This body joins one end of a gantry's beam to its wheels; 40 are needed a year. Sizes run back from the outer face of the front end plate, up from the underside and sideways from the middle. End plates 6 thick make the truck 520 long. The beam rests at height 150, with M6 threads at ±33, 27 and 58 back, and 8 mm dowels at ±33, 44 back. Two wheels, 90 across and 42 wide, turn on axles 16 up, 72 and 410 back; each axle is 20 thick on the table side and 15 on the other. A sole plate bolts underneath with M8 at ±33, 44 and 478 back. Four side rollers are locked from above by M6 screws: two 19.5 outboard, 15.75 and 505.75 back, and two 29.5 inboard, 15 and 505 back. M5 screws into the top hold a cable shelf, 27 outboard, 370 and 470 back, and two earth leads, 5 outboard and 20 inboard, 380 back. End buffers can press on either end plate with 2,300 N. The dust is abrasive.

A box section gives the beam a seat above, the sole a seat below and each axle two walls, so I take extruded 100 × 150 aluminium tube with 5 mm walls. Sawn to 508, it leaves room for both end plates. The buffer's force runs straight along the walls.

Two windows of 48 × 96 in the floor let the wheels in from below with 3 to spare all round. The axle seats, 20 in one wall and 15 in the other, are reamed in line so that the wheels run true. Below each beam screw an 11 mm hole lets the driver through.

One dowel hole fits closely. The other is 8.4 wide, which takes up drilling error and lets the truck be squared to the beam. Further holes take the screws of the side rollers, a cable shelf and two earth leads.

The part in build123d (millimetres):

```python
"""Left truck. y = 0 is the outer face of the front end plate, so the tube starts at y = 6; the table lies toward +X."""

import math
from build123d import *

L, R = -1, 1  # the datum side and the floating side
RIGHT = (1, 0, 0)
FRONT = (0, -1, 0)
BACK = (0, 1, 0)
DOWN = (0, 0, -1)
UP = (0, 0, 1)
CLEARANCE = {3: 3.4, 4: 4.5, 5: 5.5, 6: 6.6, 8: 9}
LEAD_IN = 0.5
MAT_TOP = 889
MAT_T = 19
PANEL_T = 18
FRAME_TOP = MAT_TOP - MAT_T - PANEL_T
MODULE = 1.25
TOOTH_PITCH = math.pi * MODULE
RACK_TEETH = 570
RACK_L = RACK_TEETH * TOOTH_PITCH
X_RACKS = 3
GUIDE_RAIL = (-985, 25, 25, 0, 4, 1704)  # centre, width, height, screw line from the centre, number of bars, their length
RACK_RAIL = {L: (-1050, 50, 25, 10, X_RACKS, RACK_L), R: (985, 40, 12, -7, X_RACKS, RACK_L)}
RAIL_TOP = {s: FRAME_TOP + RACK_RAIL[s][2] for s in (L, R)}
BEAM_H = 160
BEAM_Z = 1136
TRUCK_TUBE, TRUCK_X, TRUCK_L = (100, 150, 5, 1), 990, {L: 520, R: 230}
TRUCK_W, TRUCK_H, TRUCK_WALL, _ = TRUCK_TUBE
TRUCK_Z = BEAM_Z - BEAM_H / 2 - TRUCK_H
END_PLATE_T = 6
BOLT_X, BEAM_BOLT_Y, DOWEL_Y, SOLE_BOLT_Y = 33, (27, 58), 44, (44, 478)
WHEEL_Y, WHEEL_W, AXLE_Z = {L: (72, 410), R: (72,)}, 42, 16
WHEEL_D = {s: 2 * (TRUCK_Z + AXLE_Z - RAIL_TOP[s]) for s in (L, R)}
SHAFT_D = 15
COLLAR_D = 20
SLIP = 0.02
ROLLER_D = 24
ROLLER_Y = (15, 505)
ECCENTRIC = 0.75
HANGER_BOLT_Y = (48, 120)
HANGER_BOLT_Z = 24
PINION_Y = {L: WHEEL_Y[L][0] + 10, R: WHEEL_Y[R][0]}
FLANGE_SCREW_Z = 18
CABLE_SHELF_Y = (350, 490)
CABLE_SHELF_T = 3
TRUCK_EARTHS = ((-5, 380), (20, 380))
HANGING = (Align.CENTER, Align.CENTER, Align.MAX)


def facing(way, *points):
    """Places at the points, with their z axis out of the face."""
    return [Location(Plane(point, z_dir=way)) for point in points]


def frame_at(point, x_dir, z_dir):
    return Location(Plane(point, x_dir=x_dir, z_dir=z_dir))


def bore(places, d, depth):
    with Locations(*places):
        Cylinder(d / 2, depth, align=HANGING, mode=Mode.SUBTRACT)


def bevel(places, d, mouth):
    with Locations(*places):
        Cone(d / 2, mouth / 2, (mouth - d) / 2, align=HANGING, mode=Mode.SUBTRACT)


def seat(places, d, depth):
    """A bore with a lead-in; H7 for the 20 mm axle seats."""
    bore(places, d, depth)
    bevel(places, d, d + 2 * LEAD_IN)


def tube_section(section, plane):
    w, h, wall, r = section
    with BuildSketch(plane) as sketch:
        RectangleRounded(w, h, r)
        if r > wall:
            RectangleRounded(w - 2 * wall, h - 2 * wall, r - wall, mode=Mode.SUBTRACT)
        else:
            Rectangle(w - 2 * wall, h - 2 * wall, mode=Mode.SUBTRACT)
    return sketch.sketch


BEAM_BOLTS = facing(DOWN, *[(k * BOLT_X, y, TRUCK_H - TRUCK_WALL) for k in (-1, 1) for y in BEAM_BOLT_Y])
CABLE_SHELF_AT = frame_at((TRUCK_WALL - TRUCK_W / 2, 0, TRUCK_H), BACK, RIGHT)
CABLE_SHELF_SEATS = facing(BACK, *[(x, CABLE_SHELF_T, FLANGE_SCREW_Z) for x in (CABLE_SHELF_Y[0] + 20, CABLE_SHELF_Y[1] - 20)])
SOLE_BOLTS = [(k * BOLT_X, y) for y in SOLE_BOLT_Y for k in (-1, 1)]
ROLLER_X = {k: GUIDE_RAIL[0] + TRUCK_X + k * (GUIDE_RAIL[1] + ROLLER_D) / 2 for k in (L, R)}
ROLLER_SPIGOTS = [(ROLLER_X[k], y + ECCENTRIC * (k == L)) for y in ROLLER_Y for k in (L, R)]


def wheel_windows(side):
    with BuildSketch() as sketch:
        with Locations(*[(0, y) for y in WHEEL_Y[side]]):
            RectangleRounded(WHEEL_W + 6, WHEEL_D[side] + 6, 6)
    return sketch.sketch


def truck_section():
    return tube_section(TRUCK_TUBE, Plane((0, END_PLATE_T, TRUCK_H / 2), RIGHT, FRONT))


side = L

w, wall = TRUCK_W / 2, TRUCK_WALL
with BuildPart() as p:
    extrude(truck_section(), TRUCK_L[side] - 2 * END_PLATE_T, dir=BACK)
    extrude(wheel_windows(side), wall, mode=Mode.SUBTRACT)
    bore(BEAM_BOLTS, CLEARANCE[6], wall)
    bore(facing(DOWN, *[(k * BOLT_X, y, 0) for k in (-1, 1) for y in BEAM_BOLT_Y]), 11, wall)  # for the driver
    seat(facing(UP, (-BOLT_X, DOWEL_Y, TRUCK_H)), 8 + SLIP, wall)
    seat(facing(UP, (BOLT_X, DOWEL_Y, TRUCK_H)), 8.4, wall)  # play for the jigs' error, and to square the truck
    seat(facing((-side, 0, 0), *[(-side * w, y, AXLE_Z) for y in WHEEL_Y[side]]), COLLAR_D, wall)
    bore(facing((side, 0, 0), *[(side * w, y, AXLE_Z) for y in WHEEL_Y[side]]), SHAFT_D, wall)
    if side == L:
        bore(facing(DOWN, *[(x, y, 0) for x, y in SOLE_BOLTS]), CLEARANCE[8], wall)
        bore(facing(DOWN, *[(x, y, 0) for x, y in ROLLER_SPIGOTS]), CLEARANCE[6], wall)
        bore([CABLE_SHELF_AT * at for at in CABLE_SHELF_SEATS], 5, CABLE_SHELF_T + wall)
        bore(facing(UP, *[(x, y, TRUCK_H) for x, y in TRUCK_EARTHS]), 5, wall)
    else:
        bore(facing(RIGHT, *[(w, PINION_Y[R] + y, HANGER_BOLT_Z) for y in HANGER_BOLT_Y]), CLEARANCE[8], wall)

result = p.part
```
